A drone's propeller blade swings out on this pin when the rotor spins, and folds back on it for packing. Measured up from the hub's underside, the pin passes the plastic hub from 0 to 1.8 mm (hole 2.24 mm), then the blade's eye, 2.2 mm thick with a 2.3 mm bore, and ends in a steel strap that lies from 4.2 to 5.0 mm, has a 1.6 mm hole and joins it to the opposite pin. At 8,400 rpm the blade pulls sideways with about 110 N, and it must still turn freely after assembly. Below the hub there is room for 4.2 mm across and 1.3 mm down. It flies outdoors and must not rust or work loose; 2.4 million are needed a year.

At 2.4 million a year a small headed pin is cold headed from wire, and stainless 304 is ductile enough for that and for staking later, and does not rust.

The shank is 2.2 mm, which leaves the blade 0.1 mm of play. It is 4.2 mm long up to a shoulder on which the strap lands. Staking therefore clamps strap to pin and never the blade, whose eye keeps 0.2 mm of end play.

Above the shoulder a 1.5 mm tenon passes the strap and is set into a head 2.4 mm across and 0.5 mm high. The blade pulls 2.1 mm above the hub's middle and the strap lies 3.7 mm above it, so the tenon sees 110 x 2.1 / 3.7 = 62 N on 1.77 mm², or 35 MPa in shear.

The lower head is 3.6 mm across and 0.7 mm high. It bears on the hub well outside the hole and leaves 0.6 mm of the room below.

CAD program (OpenSCAD, mm):

```openscad
// Blade pin.

$fn = 96;

HUB_Z = [18.2, 20];
BLADE_PIN_D = 2.2;
STRAP_T = 0.8;
// heads: across, and high
TENON_D = 1.5;
BLADE_PIN_HEAD = [3.6, 0.7];
BLADE_PIN_SET = [2.4, 0.5];
BLADE_EYE_T = 2.2;

STRAP_Z = HUB_Z[1] + BLADE_EYE_T + 0.2;

// From the head, under the hub, to the shoulder at z = 0. The strap is staked down on the shoulder, so the blade stays free.
function blade_pin_profile() =
    let (across = BLADE_PIN_HEAD[0], high = BLADE_PIN_HEAD[1], grip = STRAP_Z - HUB_Z[0])
    [
        [0, -grip - high],
        [across / 2, -grip - high],
        [across / 2, -grip],
        [BLADE_PIN_D / 2, -grip],
        [BLADE_PIN_D / 2, 0],
        [TENON_D / 2, 0]
    ];

module blade_pin() {
    across = BLADE_PIN_SET[0];
    high = BLADE_PIN_SET[1];
    rotate_extrude()
        polygon(concat(blade_pin_profile(), [
            [TENON_D / 2, STRAP_T],
            [across / 2, STRAP_T],
            [across / 2 - 0.3, STRAP_T + high],
            [0, STRAP_T + high]
        ]));
}

blade_pin();
```
